Three current transformers sit in pockets in the rear wall of a 690 V circuit breaker, flush with its surface. One cover must keep them all in. Volume is 2,000 a year.

Take the middle bar's centre as datum.
- Live copper bars, 80 wide and 30 high, pass through at 0 and ±115 mm.
- The pockets are 103 x 77 mm, centred on the bars. The wall is 354 mm wide.
- M4 threads are ready at ±57.5 mm, level with the bars.
- Each transformer's leads come out of a well 29.5 to 35.8 mm below the bar's centre. The wires lie at 32.5 and 33.5 mm and must stay free.
- Behind the wall, an 8 mm upright pin crosses each bar and stands out 10 mm below it. Its front side is 2 mm behind the wall, and it should bear on your cover.

When the breaker is pushed home, its plug-in contacts drive each bar forward through that pin. While the 20° bevels on the bar's end spread them, they do so with 24 x 40 N x tan(20° + 11.3°) = 580 N; after that they slide, with 24 x 40 N x 0.2 = 190 N. The bars run hot.

The cover comes within a millimetre of three live bars, so it has to be an insulator that stands heat and surface tracking. GPO-3 glass-polyester sheet does. Routing suits 2,000 flat pieces a year and needs no die.

The sheet is 2 mm thick, which just fills the space between wall and pins. Each pin's 580 N then passes straight through it into the transformer's face, and the sheet is squeezed instead of bent.

It measures 346 x 62 mm. The length laps 6.5 mm onto the wall beyond the outer pockets. The lower edge lies 31 mm below the bars' centres, 1.5 mm above the nearest wires, so the leads can be brought out with the cover in place.

Three windows of 82 x 32 mm clear the bars by 1 mm all round. The 33 mm webs between them carry the 4.5 mm screw holes. Two screws are enough, because the pins also hold the cover back at the outer poles.

The model, in FreeCAD:

```python
"""Transformer cover. The middle bar's centre is at x = 0, z = 110, as heights count from the breaker's feet; y = 0 is the wall's surface, and +y points away from it."""

import FreeCAD as App
import Part
from FreeCAD import Vector

SIDES = (-1, 1)  # left, right
POLE_PITCH = 115
LOWER_Z = 110
POLES = (-POLE_PITCH, 0, POLE_PITCH)
WALL_X = POLE_PITCH / 2
BAR_W = 80
BAR_T = 30
CT_SCREWS = [(s * WALL_X, LOWER_Z) for s in SIDES]


def pads(points, width, height, r, y0, y1):
    """Rounded blocks from y0 to y1, centred on points in (x, z)."""
    solids = []
    for x, z in points:
        box = Part.makeBox(width, y1 - y0, height, Vector(x - width / 2, y0, z - height / 2))
        corners = [e for e in box.Edges if e.BoundBox.YLength > (y1 - y0) / 2]
        solids.append(box.makeFillet(r, corners))
    return solids


def discs(points, d, y0, y1):
    """Cylinders from y0 to y1, centred on points in (x, z)."""
    return [Part.makeCylinder(d / 2, y1 - y0, Vector(x, y0, z), Vector(0, 1, 0)) for x, z in points]


plate = pads([(0, LOWER_Z)], 346, 62, 3, 0, 2)[0]
windows = pads([(x, LOWER_Z) for x in POLES], BAR_W + 2, BAR_T + 2, 2, 0, 2)
holes = discs(CT_SCREWS, 4.5, 0, 2)

result = plate.cut(windows + holes)
Part.show(result)
```
